On a 12 mm generator spindle a toothed disc passes through an optical fork to give the speed. This hub carries the disc and fills the space between a clutch and a bearing.

Datum: spindle axis, upper face of the clutch's inner ring.

- The inner ring is 18.5 across. The gear round the clutch rises to 1, with an opening of 29.
- A spacer, 16 across, lies at height 14. The stack is squeezed along the spindle by an end screw.
- The disc is 1 thick, with a 20.2 bore and two 3.4 holes on a 32 circle. It must run at mid-height of the fork's slot, 6 to 9.
- The fork's inner end is at radius 26.
- A bearing cap lies from 12 up, with a 23 bore.
- The hub passes no drive torque. Speed: up to 200 rpm.
- One a year, in damp air.

The heights settle this part. It is turned from 6061-T6 with three steps round a 12 bore.

The foot is 18 across and 2 high. It touches only the clutch's inner ring, and lifts the flange 1 mm clear of the gear.

The flange is 42 across and ends at 7. The disc on it runs from 7 to 8, in the middle of the fork's slot, with 1 mm on each side. At radius 21 the flange stays 5 inside the fork.

The nose is 20 across and centres the disc with 0.1 all round. It reaches 14, through the cap's bore with 1.5 to spare, and meets the spacer.

Two M3 threads go through the 5 mm flange. There is no keyway, because the squeeze along the spindle is enough to carry a light disc round.

CAD program (build123d, mm):

```python
"""Disc hub."""

from math import cos, radians, sin
from build123d import *

lead_in = 0.4
shaft_d = 12
end_washer_d = 18
disc_hub_d, disc_hub_nose_d, disc_hub_foot, disc_seat, disc_hub_h = 42, 20, 2, 7, 14
disc_pcd = 32
Z = Vector(0, 0, 1)
UP = (Align.CENTER, Align.CENTER, Align.MIN)


def polar(r, angle, z=0):
    return Vector(r * cos(radians(angle)), r * sin(radians(angle)), z)


def circle_of(pcd, count, start=0):
    """Points evenly spaced on a pitch circle."""
    return [tuple(polar(pcd / 2, start + 360 * k / count))[:2] for k in range(count)]


def level(points, z):
    return Locations(*[(x, y, z) for x, y in points])


def round_bar(d, z0, z1, mode=Mode.ADD):
    with Locations((0, 0, z0)):
        Cylinder(d / 2, z1 - z0, align=UP, mode=mode)


def rims(part, *sizes):
    """The circular edges about Z that have the given (diameter, height)."""
    return [e for e in part.edges().filter_by(GeomType.CIRCLE)
            if any(abs(e.radius - d / 2) + (e.arc_center - Z * z).length < 1e-3 for d, z in sizes)]


with BuildPart() as hub:
    round_bar(end_washer_d, 0, disc_hub_foot)
    round_bar(disc_hub_d, disc_hub_foot, disc_seat)
    round_bar(disc_hub_nose_d, disc_seat, disc_hub_h)
    Hole(shaft_d / 2)
    chamfer(rims(hub, (disc_hub_nose_d, disc_hub_h), (shaft_d, disc_hub_h), (shaft_d, 0)), lead_in)
    with level(circle_of(disc_pcd, 2, 90), disc_seat):
        Hole(3 / 2)  # M3

result = hub.part
```
